Design the large wheel of a servo's second gear. It has to turn around a fixed hood that covers the motor's pinion. Datum: the wheel's axis, z = 0 on the deck.

- The hood is 7.1 mm across and reaches z = 4.7.
- Driven by an 11-tooth pinion, module 0.3, 20°, shift +0.4, 9.15 mm away, with full teeth from z = 1.2 to 2.95. Another wheel turns below z = 1.2, and a rib that braces the hood passes under this one, up to z = 1.3.
- On that same axis, a pinion of radius 3.6 starts at z = 2.95, and a wheel that passes over this one at z = 6.3.
- It is carried by its own steel pinion, which stands on the hood. From z = 4.7 to 5.9 that pinion has 12 teeth (module 0.3, shift +0.4) shortened to 3.9 mm across; above are full teeth.
- Torque 0.092 N m at stall, 1,220 rpm.
- Low mass matters. Greased. 10,000 a year.

The teeth must run low, beside the hood, while the pinion that carries them starts on top of it. So the wheel becomes a hat: a toothed brim 1.1 mm thick from z = 1.55, and a crown up to z = 5.9.

The crown is 7.7 mm inside, which leaves 0.3 mm round the hood, and 9.4 mm outside, which clears the pinion next to it by 0.85 mm. Its roof is 1.1 mm thick and runs 0.1 mm above the hood, so only the steel pinion rubs there.

The centre distance gives 50 teeth, with a shift of -0.4 to match the pinion. The tooth force is 0.092 / 0.0075 = 12 N, which 7075-T6 carries at a third of steel's weight. It is turned, broached and hobbed, then hard anodised against wear; the teeth are cut 0.025 mm thin for the coat.

The hole copies the pinion's shortened teeth, 0.03 mm tight, so torque passes by shape. A countersink leads the pinion in. The hole is plugged for the anodising, since a coat in it would make the fit 0.055 mm tight.

The part in CadQuery (millimetres):

```python
"""Second wheel, with its underside on z = 0, which is 1.55 above the deck.

WHEEL_2_Z, HAT_TOP, HOOD_TOP and PINION_TOP are heights from the case's underside, 15.4 below the deck.
"""

from math import acos, cos, pi, radians, sin, tan
import cadquery as cq

LEAD_IN = 0.3
PRESSURE_ANGLE, BACKLASH = 20, 0.02  # backlash comes off each tooth
ANODISE_ROOM = 0.025  # the hard coat grows by so much on a tooth
STAGE_2 = (0.3, 11, 50, 0.4, BACKLASH + ANODISE_ROOM)
STAGE_3 = (0.3, 12, 49, 0.4, BACKLASH)
TIGHT = 0.03


def pinion_of(stage):
    return stage[0], stage[1], stage[3], BACKLASH


def wheel_of(stage):
    return stage[0], stage[2], -stage[3], stage[4]


def tip_r(gear):
    return gear[0] * (gear[1] / 2 + 1 + gear[2])


def root_r(gear):
    return gear[0] * (gear[1] / 2 - 1.25 + gear[2])


WHEEL_2_Z, WHEEL_2_T = 16.95, 1.1
HAT_D, HAT_BORE, HAT_TOP, HAT_T = 9.4, 7.7, 21.3, 1.1
HOOD_TOP = 20.1
PINION_TOP = 23.5
STUB_2_D = 3.9


def polar(r, angle):
    return r * cos(angle), r * sin(angle)


def tooth_flank(gear, tip=None, grow=0.0):
    """Radius and half tooth angle at the root, and at three points up an involute flank. grow moves the outline outward."""
    module, teeth, shift, thinning = gear
    alpha, pitch_r = radians(PRESSURE_ANGLE), module * teeth / 2
    base, root, tip = pitch_r * cos(alpha), root_r(gear) + grow, (tip or tip_r(gear)) + grow
    thick = module * (pi / 2 + 2 * shift * tan(alpha)) - thinning + 2 * grow / cos(alpha)
    start = max(base, root)
    involute = lambda a: tan(a) - a
    half = lambda r: thick / (2 * pitch_r) + involute(alpha) - involute(acos(min(base / r, 1)))
    return [(root, half(start))] + [(r, half(r)) for r in (start, (start + tip) / 2, tip)]


def toothed(gear, tip=None, grow=0.0):
    """The outline of a spur gear, with a tooth on +X."""
    foot, *flank = tooth_flank(gear, tip, grow)
    step = 2 * pi / gear[1]
    outline = cq.Workplane("XY").moveTo(*polar(foot[0], -foot[1]))
    for middle in (k * step for k in range(gear[1])):
        rising = [polar(r, middle - half) for r, half in flank]
        falling = [polar(r, middle + half) for r, half in reversed(flank)]
        if flank[0][0] > foot[0]:
            outline = outline.lineTo(*rising[0])
        outline = (
            outline.threePointArc(rising[1], rising[2])
            .threePointArc(polar(flank[-1][0], middle), falling[0])
            .threePointArc(falling[1], falling[2])
        )
        if flank[0][0] > foot[0]:
            outline = outline.lineTo(*polar(foot[0], middle + foot[1]))
        outline = outline.threePointArc(
            polar(foot[0], middle + step / 2), polar(foot[0], middle + step - foot[1])
        )
    return outline.close()


def turned(profile):
    """A solid of revolution about Z from its half section, as (radius, z)."""
    return cq.Workplane("XZ").polyline(profile).close().revolve(360, (0, 0, 0), (0, 1, 0))


PINION_2 = (pinion_of(STAGE_3), STUB_2_D, HAT_TOP - HOOD_TOP, PINION_TOP - HOOD_TOP)
HAT_H = HAT_TOP - WHEEL_2_Z


def stub_hole(pinion):
    """The broached hole in a wheel, tight on its pinion's shortened teeth."""
    return toothed(pinion[0], pinion[1] / 2, grow=-TIGHT / 2)


def stub_mouth(pinion):
    """The countersink that leads the stub into that hole; the wheel's face is on z = 0."""
    r = root_r(pinion[0])
    return turned([(0, 0), (0, -2 * LEAD_IN), (r - LEAD_IN, -2 * LEAD_IN), (r + LEAD_IN, 0)])


hat = cq.Workplane("XY").circle(HAT_D / 2).extrude(HAT_H).faces(">Z").edges().chamfer(LEAD_IN)

wheel = (
    toothed(wheel_of(STAGE_2))
    .extrude(WHEEL_2_T)
    .union(hat)
    .cut(cq.Workplane("XY").circle(HAT_BORE / 2).extrude(HAT_H - HAT_T))
    .cut(stub_hole(PINION_2).extrude(HAT_H))
    .cut(stub_mouth(PINION_2).translate((0, 0, HAT_H)))
)

result = wheel
```
